Under the deck of a pipetting robot hangs a small electric actuator whose rod comes up through the deck to tilt a stage. Spilled reagent and 70% ethanol run down that rod. We want a seal that keeps them out of the actuator.

All positions are from the rod's axis:
- The rod is 8 mm in diameter, smooth, and moves 25 mm up and down. It does so only for service.
- The hole in the deck is 10 mm, the actuator's own bore 8.1 mm.
- The actuator's flange is 46 x 28 mm with 3 mm corners. Two M3 screws, 19 mm to either side, draw it up until 0.85 mm is left between flange and deck.

The actuator pushes with 60 N, and the seal's drag must stay a small part of that. Each robot has one such rod, which makes 150 seals a year.

A flat rubber gasket can seal both the rod and the joint between deck and actuator, so one piece does both jobs. It is laser-cut from 1 mm EPDM sheet, which stands water and ethanol and needs no mould.

The centre hole is 7.7 mm on an 8 mm rod. The rubber is stretched by 0.3 / 7.7 = 4%, enough to touch all round and wipe the rod, while the thin edge keeps the drag low. Round the rod the deck's 10 mm hole leaves a ring 1 mm wide free, so the edge can flex upward as the rod rises.

The outline is that of the flange, 46 x 28 with 3 mm corners, so the whole flange bears on rubber. Tightened to a gap of 0.85, the sheet is squeezed by 0.15 mm, which closes the joint against liquid creeping in from the side. Two 3.4 mm holes, 19 mm from the axis, let the actuator's own screws hold it.

The part in FreeCAD (millimetres):

```python
"""Rod wiper."""

import FreeCAD as App
import Part
from FreeCAD import Vector

WIPER_T = 1


def pad(x0, x1, y0, y1, z0, z1, r):
    """A rectangle with corner radius r, extruded from z0 to z1."""
    box = Part.makeBox(x1 - x0, y1 - y0, z1 - z0, Vector(x0, y0, z0))
    corners = [e for e in box.Edges if abs(e.Vertexes[0].Z - e.Vertexes[-1].Z) > 1e-6]
    return box.makeFillet(r, corners)


def bore(d, z0, z1, points=((0, 0),)):
    return [Part.makeCylinder(d / 2, z1 - z0, Vector(x, y, z0)) for x, y in points]


part = pad(-23, 23, -14, 14, 0, WIPER_T, 3)
part = part.cut(bore(7.7, 0, WIPER_T))
part = part.cut(bore(3.4, 0, WIPER_T, [(-19, 0), (19, 0)]))

result = part
Part.show(result)
```
